A table top has a wooden rim, and at its pointed front the rim must also hide the two screws that hold the top to its column. A dealer's fitter takes this part off to reach them, so nothing may be glued, and no fixing may show from above. 300 a year.

With x forward from the top's widest place, and z up from the plate it stands on:
- metal band round it: flanks of radius 607 inside, each centred at x = 0 and 455 beyond the middle line, then 4 straight; nose radius 29 inside, centred at x = 356.5; leave 0.6 all round
- neighbouring rim strips: 12 wide, 22 high, in bamboo, ending near x = 305 on a cut square to the band
- a sliding tray stops here: front edge at x = 336, corner radius 19
- screw heads to be hidden: 13 across, 8 high, at x = 351, y = ±8.5
- the plate below is 12.7 thick, and open to a screwdriver from underneath at x = 346, y = ±29
- the 15 kg tray pushes with 30 N when the table brakes while moving nose first

It continues a bamboo rim, so it is bamboo too, 22 mm high, routed from board and varnished. The underside is cut first, because all the hidden work is there.

In plan it closes the rim: two short arms, 12 mm wide, meet the strips, and the solid nose between them fills the band's point. Its inner face is straight at x = 336 with 20 mm corners, so the tray's front edge lands flat on nearly 50 mm of wood and its corners stay free.

One pocket covers both screw heads: 15 wide, 32 long and 10 deep. That leaves 2 mm over the heads and 12 mm of wood above, so nothing shows.

Two pilot holes, 2.5 mm across and 15 deep, take wood screws from under the plate at y = ±29. They are blind, hold the nose against the tray's 30 N, and let a fitter remove it with one tool.

The part in build123d (millimetres):

```python
"""Rim nose. The cap over the column's screws; it comes off to exchange the top."""

import math
from build123d import *

def sin(degrees):
    return math.sin(math.radians(degrees))


def cos(degrees):
    return math.cos(math.radians(degrees))


def tan(degrees):
    return math.tan(math.radians(degrees))


def polar(radius, degrees, x=0):
    return (x + radius * cos(degrees), radius * sin(degrees))


def both_sides(*spots):
    return [(x, side * y) for x, y in spots for side in (1, -1)]


UP = (Align.CENTER, Align.CENTER, Align.MIN)
LEAN, COLUMN_X = 4, 384
HEIGHT = 615
HEAD_SEAT = 6
HEAD_SCREWS = both_sides((8, 8.5))
TOP = dict(half=155, flank=610, nose=32, flat=4)
SHEET = 3.04
RIM_H, RIM_W, RIM_AFT, RIM_JOINT, RIM_NOSE_X, RIM_NOSE_R = 22, 12, -13, 310, 336, 20
CARRIER_T = 12.7
CARRIER_Z = -RIM_H - CARRIER_T
RIM_INSET = SHEET + 0.6
NOSE_SCREWS = both_sides((346, 29))
NOSE_POCKET = (15, 10)
HEAD_X = COLUMN_X - (HEIGHT + CARRIER_Z + HEAD_SEAT) * tan(LEAN)  # where the column's axis meets the plate below


def flank_turn(half, flank, nose, flat):
    """The angle through which a flank turns from the widest place to the nose."""
    return math.degrees(math.acos((flank - half) / math.hypot(flank - nose, flat)) - math.atan2(flat, flank - nose))


def nose_x(half, flank, nose, flat):
    turn = flank_turn(half, flank, nose, flat)
    return (flank - nose) * sin(turn) + flat * cos(turn)


def boat(aft, half, flank, nose, flat, inset=0):
    """The plan of the top: square aft, two arcs from x = 0, and a round nose."""
    turn, tip = flank_turn(half, flank, nose, flat), nose_x(half, flank, nose, flat)
    half, flank, nose = half - inset, flank - inset, nose - inset
    (x0, y0), (x1, y1) = (flank * sin(turn), half - flank * (1 - cos(turn))), polar(nose, 90 - turn, tip)
    with BuildSketch() as plan:
        with BuildLine():
            Polyline((0, half), (aft, half), (aft, -half), (0, -half))
            RadiusArc((0, -half), (x0, -y0), -flank)
            ThreePointArc((x1, -y1), (tip + nose, 0), (x1, y1))
            RadiusArc((x0, y0), (0, half), -flank)
            if flat:
                Line((x0, -y0), (x1, -y1))
                Line((x1, y1), (x0, y0))
        make_face()
    return plan.sketch


def between(x0, x1, width=400, mode=Mode.INTERSECT):
    with Locations(((x0 + x1) / 2, 0)):
        Rectangle(x1 - x0, width, mode=mode)


WELL_INSET = RIM_INSET + RIM_W


def well_outline(aft, play=0, short=0):
    """The room inside the wooden rim, less play at the flanks, and so much short of its nose."""
    with BuildSketch() as room:
        add(boat(aft, **TOP, inset=WELL_INSET + play))
        between(aft, RIM_NOSE_X - short)
        fillet(room.vertices().group_by(Axis.X)[-1], RIM_NOSE_R - play)
    return room.sketch


def rim_outline(nose):
    with BuildSketch() as flat:
        add(boat(RIM_AFT, **TOP, inset=RIM_INSET))
        add(well_outline(-30), mode=Mode.SUBTRACT)
        joint = Location((0, TOP["half"] - TOP["flank"]), -math.degrees(math.asin(RIM_JOINT / TOP["flank"])))
        with BuildSketch(mode=Mode.SUBTRACT if nose else Mode.INTERSECT):
            with Locations(joint):
                Rectangle(500, 2000, align=(Align.MAX, Align.CENTER))
            between(-30, 400, mode=Mode.INTERSECT)
            split(bisect_by=Plane.XZ, keep=Keep.BOTTOM)
            if nose:
                mirror(about=Plane.XZ)
    return flat.sketch


NOSE_PILOT = (2.5, 15)

with BuildPart() as nose:
    extrude(rim_outline(True), RIM_H, dir=(0, 0, 1))
    with BuildSketch():
        with Locations((HEAD_X + HEAD_SCREWS[0][0], 0)):
            SlotCenterToCenter(2 * HEAD_SCREWS[0][1], NOSE_POCKET[0], rotation=90)
    extrude(amount=NOSE_POCKET[1], mode=Mode.SUBTRACT)
    with Locations(*NOSE_SCREWS):
        Cylinder(NOSE_PILOT[0] / 2, NOSE_PILOT[1], align=UP, mode=Mode.SUBTRACT)

result = nose.part
```
